A small radio receiver needs a home inside a quadcopter, between plates 45 mm apart. Datum: the middle standoff's axis on the lower plate, x to the left.

Standoffs, 6 mm thick, stand at x 0 and x -35.5. On the middle one, the top 4 mm belong to another piece. A third standoff at x 35.5 carries a 10 mm thick post; don't touch it.

The receiver is 13 x 4 x 22 mm and 3 g. It goes left of the middle and faces forward, where its aerial leads and wires arrive.

Other cables cross the same line. Two 1.4 mm leads and a 2.4 mm cable pass near x -18 to -21, about 10 mm up. Thin wires pass on both sides of the middle at 38 mm height. The low cables are laid before this piece goes in from above.

Loads are negligible and it stays cool. Build quantity: 50 a year.

Nothing here is loaded or hot, so I print it in PETG, standing upright.

It is a low wall with a sleeve at each standoff. The right sleeve is the full 45 mm high; the middle one stops at 41 mm to leave room for its neighbour. Two sleeves keep the wall from turning, and the plates hold it down.

The wall is 7 mm thick. On its front a pocket of 13.4 x 22.4 mm, 3 mm deep, takes the receiver on foam tape. The receiver stands slightly proud, with its front open to the wires. To the left the wall ends 0.5 mm short of the post.

For the low cables there is an arch, open at the floor. It is 18 mm wide, with 14 mm sides and a 45-degree gable that prints cleanly. The wall's top stays at 27 mm, rising to 34 mm behind the receiver, so the upper wires pass freely at 38 mm.

The part in build123d (millimetres):

```python
"""Receiver holder."""

from build123d import *

UP = (Align.CENTER, Align.CENTER, Align.MIN)
PLATE = 4
ARM_T = 10
SHORT_POST = 31
LONG_POST = ARM_T + PLATE + SHORT_POST
POST_D = 6
MAST_X = 35.5
SLEEVE_BORE = POST_D + 0.3
SLEEVE_D = 10
RECEIVER, RECEIVER_X, RECEIVER_Z = (13, 4, 22), 13.5, 14
HOLDER_FRONT, HOLDER_T = -1.5, 7
STAY_T = 4


def rounded(corners):
    """A polygon from (x, y) or (x, y, corner radius)."""
    points = [c[:2] for c in corners]
    if sum(a[0] * b[1] - b[0] * a[1] for a, b in zip(points, points[1:] + points[:1])) < 0:
        points.reverse()
    with BuildSketch() as shape:
        Polygon(*points, align=None)
        for x, y, radius in (c for c in corners if len(c) > 2 and c[2]):
            fillet(shape.vertices().sort_by_distance((x, y, 0))[0], radius)
    return shape.sketch


def both_sides(half):
    """The outline whose half at +x is given."""
    return rounded(half + [(-c[0], *c[1:]) for c in reversed(half) if c[0]])


end = MAST_X - SLEEVE_D / 2 - 0.5
with BuildPart() as holder:
    with BuildSketch(Plane.XZ.offset(-HOLDER_FRONT)):
        add(rounded([(-MAST_X, 0), (end, 0), (end, 17), (end - 7, 27), (-MAST_X, 27)]))
    extrude(amount=-HOLDER_T)
    with BuildSketch(Plane.XZ.offset(-HOLDER_FRONT - 3)):
        add(rounded([(0, 0), (end, 0), (end, 27), (end - 5, 34), (0, 34)]))
    extrude(amount=3 - HOLDER_T)
    for x, height in ((0, LONG_POST - STAY_T), (-MAST_X, LONG_POST)):
        with Locations((x, 0)):
            Cylinder(SLEEVE_D / 2, height, align=UP)
            Hole(SLEEVE_BORE / 2)
    with Locations((RECEIVER_X, HOLDER_FRONT, RECEIVER_Z)):
        Box(RECEIVER[0] + 0.4, 2 * RECEIVER[1] - 2, RECEIVER[2] + 0.4, mode=Mode.SUBTRACT)
    extrude(Plane.XZ * Pos(-MAST_X / 2, 0) * both_sides([(9, 0), (9, 14), (0, 23)]), 8, both=True, mode=Mode.SUBTRACT)  # cable way

result = holder.part
```
